This is the dry box on top of a sewer crawler's lift. It holds the camera's electronics and carries lamps and camera at its front.

- Datum: the seat of its lid, the centre plane and the front face.
- Lid: from 10 to 328 mm; eight M4 screws, 35 mm either side, at 24, 119, 214 and 309 mm.
- Lift rails lie on both flanks, 44 mm out, with M5 screws 9.5 mm below the seat at 11, 195 and 329 mm.
- The lift's arms fold in from 29.8 mm outward, up to 7 mm below the seat, except beside those screws. A motor hood rises to 20 mm below it.
- Front: four M5 screws, 22 mm either side, 13 and 26 mm down; 30 N hangs 100 mm ahead.
- Rear: a cap on the end face, 338 mm back, with two M4 screws 29 mm either side, 0.5 mm above the seat.
- Circuit board 50 × 150 mm, its middle 170 mm back, with four M3 screws at 42 × 110 mm. Wires leave at both ends, 11 mm down.
- 1 bar inside; 300 a year.

At 300 a year one milled block of 6061 beats a casting. It also leaves no joints under the seal.

The arms shape the section. A belly only 58 mm wide hangs between them, under a 6.6 mm flange that reaches out to the rails. The flange is too thin for M5 threads 9.5 mm down, so end blocks and two side bosses reach below it there.

The tray is 52 × 303 mm and 16 mm deep. Its 2.5 mm floor stays 1.5 mm above the motor hood. At 1 bar the floor sees about 0.5 × 0.1 × (52 / 2.5)² = 22 MPa. A 2 mm cord runs round the tray's rim, and the lid's 1.8 kN spreads over eight screws.

Four ledges hold the board 6 mm off the floor. At the front a foot goes down to 36 mm, to give the lower camera screws metal. Wires leave by a 10 mm hole in front and a 9 mm one behind.

CAD program (build123d, mm):

```python
"""Upper housing.

z = 0 is the lid's seat and x = 0 the centre plane. The front looks along -y and lies at y = -190: what the brief puts d mm back is at y = d - 190.
"""

import math
from build123d import *

CUT = Mode.SUBTRACT
UP = (0, 0, 1)
LEFT = (1, 0, 0)
FORE = (0, -1, 0)
AFT = (0, 1, 0)
SIDES = (1, -1)
PITCH = {2: 0.4, 2.5: 0.45, 3: 0.5, 4: 0.7, 5: 0.8, 6: 1, 8: 1.25}
TAP_DRILL = {2: 1.6, 2.5: 2.05, 3: 2.5, 4: 3.3, 5: 4.2, 6: 5, 8: 6.8}
EDGE_BREAK = 0.5
GROOVE = {2: (2.7, 1.5), 1.5: (2.1, 1.1)}  # O-ring cord: width and depth of its groove
TYRE_D = 220
AXLE_Z = TYRE_D / 2
RAIL_X = 44
UPPER_SCREW_Y, UPPER_SCREW_Z = (-179, 5, 139), 88.5
DECK_Z = 208
HOUSING_X, HOUSING_FRONT, HOUSING_REAR = RAIL_X, -190, 148
CROWN_X = 33.5
CROWN_H = 6
CROWN_SLOPE = 30
FLANGE_T, BELLY_X, BELLY_Z, FOOT_Z = 6.6, 29, -18.5, -36
TRAY_X, TRAY_Y, TRAY_FLOOR, TRAY_SEAL = 26, (-172, 131), -16, 3
TOP_COVER_Y = (-180, 138)
TOP_SEAT_Y = (TOP_COVER_Y[0] - 0.2, TOP_COVER_Y[1] + 0.2)
TOP_SCREWS = [(s * 35, -166 + 95 * k) for k in range(4) for s in SIDES]
CAMERA_BOARD_Y = -20
CAMERA_BOARD_Z = -10
CAMERA_BOARD_HOLES = [(s * 21, t * 55) for s in SIDES for t in SIDES]
WIRE_WAY_Z, SLEEVE_D = -11, 9
CAP_SCREWS = [(s * 29, 0.5) for s in SIDES]
CAMERA_Z = 138
LAMP_MOUNT = [(s * 22, z) for z in (44, 57) for s in SIDES]


def across_y(y):
    """Sketch plane in (x, z); extrusions go toward -y."""
    return Plane.XZ.offset(-y)


def across_z(z):
    return Plane.XY.offset(z)


def facing(point, way, across=None):
    """A place at point whose z runs along way."""
    return Plane(point, across or (AFT if abs(way[0]) == 1 else LEFT), way).location


def outline(*corners):
    """A closed outline through (x, y), or (x, y, radius) where the corner is rounded."""
    with BuildSketch() as sketch:
        Polygon(*[c[:2] for c in corners], align=None)
        for c in corners:
            if len(c) == 3 and c[2]:
                fillet(sketch.vertices().sort_by_distance((*c[:2], 0))[0], c[2])
    return sketch.sketch


def mirrored(half):
    """The corners of an outline that is symmetric about x = 0, from those of its +x half."""
    return [*half, *[(-c[0], *c[1:]) for c in reversed(half)]]


def rect(x0, x1, y0, y1, radius=0):
    return outline((x0, y0, radius), (x1, y0, radius), (x1, y1, radius), (x0, y1, radius))


def grown(sketch, amount):
    return Sketch([Face(sketch.face().outer_wire().offset_2d(amount))])


def on_x(x, spots):
    return [(x, y, z) for y, z in spots]


def on_y(y, spots):
    return [(x, y, z) for x, z in spots]


def on_z(z, spots):
    return [(x, y, z) for x, y in spots]


def holes(points, way, diameter, depth, lead_in=0):
    """Holes into the face that looks along way."""
    with Locations(*[facing(p, way) for p in points]):
        Cylinder(diameter / 2, depth, align=(Align.CENTER, Align.CENTER, Align.MAX), mode=CUT)
        if lead_in:
            Cone(diameter / 2, diameter / 2 + lead_in, lead_in, align=(Align.CENTER, Align.CENTER, Align.MAX), mode=CUT)


def tapped(points, way, size, depth):
    """Blind threads, drilled two pitches deeper."""
    holes(points, way, size, depth)
    holes(points, way, TAP_DRILL[size], depth + 2 * PITCH[size])


def seal_groove(plane, path, cord, way=-1):
    """The groove of an O-ring that lies along the rim of path."""
    width, depth = GROOVE[cord]
    extrude(plane * (grown(path, width / 2) - grown(path, -width / 2)), way * depth, dir=plane.z_dir, mode=CUT)


def tray_outline(more=0):
    return rect(-TRAY_X - more, TRAY_X + more, TRAY_Y[0] - more, TRAY_Y[1] + more, 6.5 + more)


def crown(half_width, bottom, chin=0, blend=0):
    """The section that lid, upper housing and rear cap share."""
    edge = CROWN_H - (half_width - CROWN_X) * math.tan(math.radians(CROWN_SLOPE))
    foot = [(half_width, bottom + chin), (half_width - chin, bottom)] if chin else [(half_width, bottom)]
    return outline(*mirrored([(CROWN_X, CROWN_H, blend), (half_width, edge), *foot]))


front, rear, block, rail_z = HOUSING_FRONT, HOUSING_REAR, 3.5, UPPER_SCREW_Z + AXLE_Z - DECK_Z
with BuildPart() as housing:
    extrude(across_y(rear) * crown(HOUSING_X - 0.2, 0), rear - front)
    extrude(rect(-HOUSING_X, HOUSING_X, *TOP_SEAT_Y), CROWN_H, mode=CUT)
    extrude(rect(-HOUSING_X, HOUSING_X, front, rear), -FLANGE_T)
    # the belly lies between the scissor arms; end blocks and two bosses take the rails
    belly = [(HOUSING_X, front), (HOUSING_X, -172), (BELLY_X, -172, block), (BELLY_X, 135, block), (HOUSING_X, 135), (HOUSING_X, rear)]
    extrude(outline(*mirrored(belly)), BELLY_Z)
    boss = UPPER_SCREW_Y[1]
    extrude(outline(*mirrored([(1, boss - 14), (BELLY_X, boss - 14), (BELLY_X, boss - 7, block), (HOUSING_X, boss - 7), (HOUSING_X, boss + 7), (BELLY_X, boss + 7, block), (BELLY_X, boss + 14)])), -14.5)
    extrude(rect(-38, 38, front, -175, EDGE_BREAK), FOOT_Z)
    extrude(tray_outline(), TRAY_FLOOR, mode=CUT)
    ledges = [(x, y + CAMERA_BOARD_Y) for x, y in CAMERA_BOARD_HOLES]
    for x, y in ledges:
        s = math.copysign(1, x)
        ledge = outline((s * (TRAY_X + 1), y - 9), (s * TRAY_X, y - 9), (s * TRAY_X, y - 4, block), (x - s * 4, y - 4, 3), (x - s * 4, y + 4, 3), (s * TRAY_X, y + 4, block), (s * TRAY_X, y + 9), (s * (TRAY_X + 1), y + 9))
        extrude(across_z(TRAY_FLOOR) * ledge, CAMERA_BOARD_Z - TRAY_FLOOR)
    tapped(on_z(CAMERA_BOARD_Z, ledges), UP, 3, 5.2)
    seal_groove(across_z(0), tray_outline(TRAY_SEAL), 2)
    holes(on_z(0, TOP_SCREWS), UP, 4, FLANGE_T)
    for s in SIDES:
        tapped(on_x(s * HOUSING_X, [(y, rail_z) for y in UPPER_SCREW_Y]), (s, 0, 0), 5, 9.5)
    tapped(on_y(front, [(x, z + CAMERA_Z - DECK_Z) for x, z in LAMP_MOUNT]), FORE, 5, 10.5)
    holes([(0, front, WIRE_WAY_Z)], FORE, 10, TRAY_Y[0] - front)
    holes([(0, rear, WIRE_WAY_Z)], AFT, SLEEVE_D, rear - TRAY_Y[1])
    tapped(on_y(rear, CAP_SCREWS), AFT, 4, 6.2)

result = housing.part
```
